A toy's hand remote has a pale raised grip on each flank, where fingers rest. It does not move, and must never come off in a child's hand.

- The remote's two shells meet in the middle of the grip and close round it. Together they leave an opening 23.3 long and 8.3 wide, with corners of radius 3.15.
- Measured from the remote's middle plane, the shell's outside lies at 33.6 mm at the middle of the opening and at about 32.6 at its ends. The wall is 1.6 thick. The shells also curve inward across the opening: 5 mm to each side of the seam, the inside lies at about 31.0 in the front shell and 31.7 in the rear one.
- A rib 10 long, across the opening's middle, has its face at 29.35 and backs the grip.
- Pull on the grip: 90 N. No sharp edges.
- 200,000 a year, two to a remote.

Since the shells close round the grip, a flange can hold it, and neither glue nor screws are needed. The grip is a hollow block, 23 x 8 and 5.4 high, with 0.15 of clearance all round in its opening.

Its flange stands out 1.2 along each long side, as a ledge 1.5 thick toward the front shell and one 2.0 thick toward the rear shell. It is only 12 long, because the shell curves inward toward the ends of the opening. With both ledges taken at 1.5, the pull shears them at 90/(2 x 12 x 1.5) = 2.5 MPa. Pressed at their edges, they also bend: 45 x 1.2 x 6/(12 x 1.5²) = 12 MPa. The wall of 1.3 that carries them bends more, as its middle lies 1.85 from those edges: 45 x 1.85 x 6/(12 x 1.3²) = 25 MPa, and 3 MPa of tension. ABS yields at about 40, so the flange holds.

The backing rib leaves 0.1 of play behind it. The outer face then stands 1.25 above the shell at the middle, enough to feel, and its edge is rounded by 1.

The front ledge's face lies at 30.95 and meets its shell there. A rear ledge of 1.5 would stop about 0.7 short, and the grip could rock by that much, though it should not move. So the rear ledge is 2.0 thick, which leaves about 0.2. One part still serves both flanks, turned end for end. With its thick ledge toward the front shell it doesn't seat: even against the rib that ledge reaches 31.35, and the shell lies at 31.0.

Injection moulded ABS matches the shells. The back is hollowed to leave walls of 1.3 and a face of 1.4, so that the face doesn't sink.

The part in CadQuery (millimetres):

```python
"""Side grip. z runs outward from its back, and x toward the remote's rear shell."""

import cadquery as cq

SIDE_KEY = (23, 8)


def rect(u0, u1, v0, v1, r):
    return (
        cq.Sketch()
        .push([((u0 + u1) / 2, (v0 + v1) / 2)])
        .rect(u1 - u0, v1 - v0)
        .reset()
        .vertices()
        .fillet(r)
    )


def side_key_outline(inset=0):
    u, v = SIDE_KEY[1] / 2 - inset, SIDE_KEY[0] / 2 - inset
    return rect(-u, u, -v, v, 3 - inset)


grip = (
    cq.Workplane("XY")
    .placeSketch(side_key_outline())
    .extrude(5.4, taper=1)
    .faces(">Z")
    .edges()
    .fillet(1)
)

# flange inside the front shell
front_flange = (
    cq.Workplane("XY")
    .placeSketch(rect(-SIDE_KEY[1] / 2 - 1.2, -1, -6, 6, 1))
    .extrude(1.5, taper=2)
)
# and inside the rear one, which curves in less
rear_flange = (
    cq.Workplane("XY")
    .placeSketch(rect(1, SIDE_KEY[1] / 2 + 1.2, -6, 6, 1))
    .extrude(2, taper=2)
)
cavity = (
    cq.Workplane("XY", origin=(0, 0, -1))
    .placeSketch(side_key_outline(1.3))
    .extrude(5, taper=1)
)

result = grip.union(front_flange).union(rear_flange).cut(cavity)
```
